A litter conveyor climbs between two aluminium side plates, 4.76 thick and 1,000 apart over their outer faces. This bar crosses between them and carries four plastic wear strips on which the belt slides. From the bar's middle, the strips' M8 screws sit at 110 and 330 to each side, and enter square to the belt. Below the strips about 100 mm is free before the belt's return run. Bars follow each other every 440 along the slope, so each carries about 100 N of belt and litter. The front one also takes up to 60 N m at an end when a collecting arm hits a bank. The bars also tie the plates together, in spray and river water. Three go into each boat, 180 a year.

I choose one bar for all three places and size it for the front one. A 31.75 mm square tube with a 3 mm wall, in 6061, has a section modulus of 3,030 mm³, so 60 N m gives 20 MPa, well under the 80 or so that welded aluminium bears. The belt's own 100 N adds about 4 MPa. The tube is sawn to 1,000 mm, which lets it pass through square holes in both plates and end flush with their outer faces. The holes then set its place and its angle for welding, without a jig for each bar. Four 11 mm holes in the top wall take closed-end M8 rivet nuts, since a 3 mm wall is too thin for a good M8 thread. The nuts' 22 mm bodies fit within the 25.75 mm inside.

The model, in build123d:

```python
"""Conveyor bar."""

from build123d import *

HALF_GAP = 500
TUBE_WALL = 3
NUT_HOLE = 11
TUBE = 31.75
WEAR_YS = (-330, -110, 110, 330)
HANGING = (Align.CENTER, Align.CENTER, Align.MAX)
BAR_HOLES = [(Pos(0, y), NUT_HOLE, TUBE_WALL) for y in WEAR_YS]
width = TUBE
height = TUBE
holes = BAR_HOLES
half = HALF_GAP

with BuildPart() as piece:
    Box(width, 2 * half, height, align=HANGING)
    with Locations((0, 0, -TUBE_WALL)):
        Box(width - 2 * TUBE_WALL, 2 * half, height - 2 * TUBE_WALL, align=HANGING, mode=Mode.SUBTRACT)
    for place, d, depth in holes:
        with Locations(place):
            Hole(d / 2, depth)

result = piece.part
```
